This shaft takes a belt pulley's drive into a strain wave reducer at 3,000 rpm. Shoulder and elbow use the same one, so we need 600 a year.

Positions are from the reducer's mounting face, outward positive, in mm. A small bearing, 8 × 16 × 5, lies from -25 to -20, and its outer ring floats. The wave generator, bore 12 with a 4 mm keyway, lies from -8 to 5. The locating bearing, 12 × 21 × 5, lies from 5 to 10 and comes on from the pulley's side. The pulley follows, bore 12 with a 4 mm keyway: its hub starts at 10 and its far end is at 25 or 28. A set screw over its key locks it on the shaft.

Peak torque is 1.6 N m, and the belt pulls up to 170 N at 20. All of it runs greased or under a cover, and both ways.

Torque is small, so fits and shoulders shape this shaft. The belt bends it most at the locating bearing: 170 N × 12.5 mm = 2.1 N m, about 13 MPa on Ø12. I use 42CrMo4 as sold, turned from both ends, with the bearing and pulley seats ground.

An Ø15 collar stops the wave generator at -8. Generator, bearing and pulley then stack against it from one side. The Ø12 seat is 0.006 mm over size under generator and bearing. Past 11.5 mm it drops 0.03 mm under, so the bearing slides freely over the pulley's end. An Ø10.4 neck gives the small bearing its shoulder.

Two ground seats end at shoulders, at -20 and -8. In a square corner the wheel leaves a radius, which can hold the small bearing and the generator off their shoulders. So each seat has a relief groove at its shoulder, 1 mm wide and 0.2 mm deep. The belt's bending is only about 7 MPa in the groove at -8, and less at -20.

Two 4 mm keys, 10 long, carry the drive. At 1.6 N m each sees 267 N on 6 × 1.5 mm, about 30 MPa. The shaft ends at 26, inside the wider pulley and 1 mm past the narrower.

The model, in build123d:

```python
"""Input shaft."""

from build123d import *

LEAD = 0.5
SLIP = 0.03
GRIP = 0.006  # a ball bearing's inner ring is tight on its k5 seat; its outer ring slides in an H7 bore
KEYS = {8: (3, 1.8), 12: (4, 2.5), 14: (5, 3)}  # DIN 6885 A, by shaft: width, and depth in the shaft
THIN_BEARINGS = {"6808": (40, 52, 7), "6706": (30, 37, 4)}
BEARINGS = {"688": (8, 16, 5), "6801": (12, 21, 5), **THIN_BEARINGS}
TIP_AT = -25
COLLAR_AT = -8
PULLEY_AT = 12
SHAFT_END = 26
RELIEF = (1, 0.2)  # groove in a ground seat at its shoulder, where the wheel runs out: width, depth
INPUT_SHAFT, KEY_LENGTH, KEYS_AT = BEARINGS["6801"][0], 10, (-1.5, 19)  # one key for the wave generator, one for the pulley


def section(points):
    """A half section (r, z), to revolve about Z."""
    return Face(Wire.make_polygon([(r, 0, z) for r, z in points]))


def input_shaft_profile(stock=0):
    """stock: what is left on the three seats for grinding."""
    tip, seat, slip = [d / 2 + stock for d in (BEARINGS["688"][0] + GRIP, BEARINGS["6801"][0] + GRIP, BEARINGS["6801"][0] - SLIP)]
    shoulder, neck, collar = TIP_AT + BEARINGS["688"][2], BEARINGS["688"][0] / 2 + 1.2, BEARINGS["6801"][0] / 2 + 1.5
    wide, deep = RELIEF[0], RELIEF[1] + stock  # the grooves are turned to their final diameter before grinding
    return [(0, TIP_AT), (tip - LEAD, TIP_AT), (tip, TIP_AT + LEAD), (tip, shoulder - wide), (tip - deep, shoulder - wide), (tip - deep, shoulder), (neck, shoulder), (neck, COLLAR_AT - 3), (collar, COLLAR_AT - 3),
            (collar, COLLAR_AT), (seat - deep, COLLAR_AT), (seat - deep, COLLAR_AT + wide), (seat, COLLAR_AT + wide), (seat, PULLEY_AT - 1.5), (slip, PULLEY_AT - 0.5), (slip, SHAFT_END - LEAD), (slip - LEAD, SHAFT_END), (0, SHAFT_END)]


def make_key(shaft, length):
    width = KEYS[shaft][0]
    with BuildPart() as key:
        with BuildSketch(Plane.YZ):
            SlotOverall(length, width, rotation=90)
        extrude(amount=width)
    return key.part


def key_seat(shaft, z):
    """Where a key lies in its shaft."""
    return Pos(shaft / 2 - KEYS[shaft][1], 0, z)


with BuildPart() as shaft:
    revolve(section(input_shaft_profile()), Axis.Z)
    add([make_key(INPUT_SHAFT, KEY_LENGTH).moved(key_seat(INPUT_SHAFT, z)) for z in KEYS_AT], mode=Mode.SUBTRACT)

result = shaft.part
```
